An exoskeleton's arm swings sideways on a 12 mm pin behind the shoulder. Design the housing that holds this pin's bearings in the fixed post.

The post is a 6061 tube, 38 x 16 x 1 mm. The pin's axis crosses the middle of its broad faces, and the housing is joined to it permanently. Measure rearward from the post's front face. The arm's own boss ends 1 mm in front of that face, so only a bearing flange fits between.

Bearings: two plastic bushes, 12 x 14 x 9 mm including a 1 mm flange of 20 mm diameter, one from each end. A friction ring, 30 mm outside and 20.3 mm inside, lies round the rear flange and is pressed forward with 560 N. The housing must back it fully.

The arm tilts the pin by 10 N m. There is free room behind the post. Twenty a year, dry rooms.

Tilt sets the length. If the housing were only as deep as the 16 mm post, the bushes' 8 mm barrels would be centred 8 mm apart and carry 1250 N each. At 30 mm they are centred 22 mm apart and carry 455 N, or 4.7 MPa on the plastic.

The front end is flush with the post, since only the bush's flange has room there. The extra length stands out behind.

A 17.94 mm barrel goes through both walls of the post and is welded to them. The front weld is dressed flush, because the bush's 20 mm flange lies over it. The barrel leaves about 2 mm round the 14 mm bore. The bore is reamed after welding, because the heat pulls it out of true.

At the rear, a flange 31 mm across and 2 mm thick backs the friction ring fully. A 30 mm flange wouldn't: the 0.3 mm chamfer on its edge would leave a flat face of 29.4 mm, and the ring's outermost 0.3 mm unsupported. The ring also has 0.15 mm of play round the bush's flange, so its edge can lie 15.15 mm from the axis; the flat face reaches 15.2 mm. The 560 N bends the flange to about 55 MPa at the barrel. The piece is round throughout, so it is turned from 6061 bar, which welds to the post.

The part in CadQuery (millimetres):

```python
"""Pivot boss. Welded through the post; the two bushes in its ends take the arm's tilting moment, and its flange carries the brake's lining."""

import cadquery as cq

RUNNING = 0.06  # a journal, sleeve or boss is this much under its hole
LEAD_IN = 0.3
BUSH_D = 14
PIVOT_BOSS_D, PIVOT_BOSS_L = 18, 30
DRAG_D, DRAG_FLANGE_T = 30, 2
DRAG_SEAT_D = DRAG_D + 1  # the flange: inside its chamfer it still backs the whole lining, even 0.15 off centre

# Both ends and both mouths of the bore are chamfered.
result = (
    cq.Workplane("XY")
    .circle((PIVOT_BOSS_D - RUNNING) / 2)
    .extrude(PIVOT_BOSS_L - DRAG_FLANGE_T)
    .faces(">Z")
    .workplane()
    .circle(DRAG_SEAT_D / 2)
    .extrude(DRAG_FLANGE_T)
    .faces(">Z")
    .workplane()
    .hole(BUSH_D)
    .faces("<Z or >Z")
    .edges()
    .chamfer(LEAD_IN)
)
```
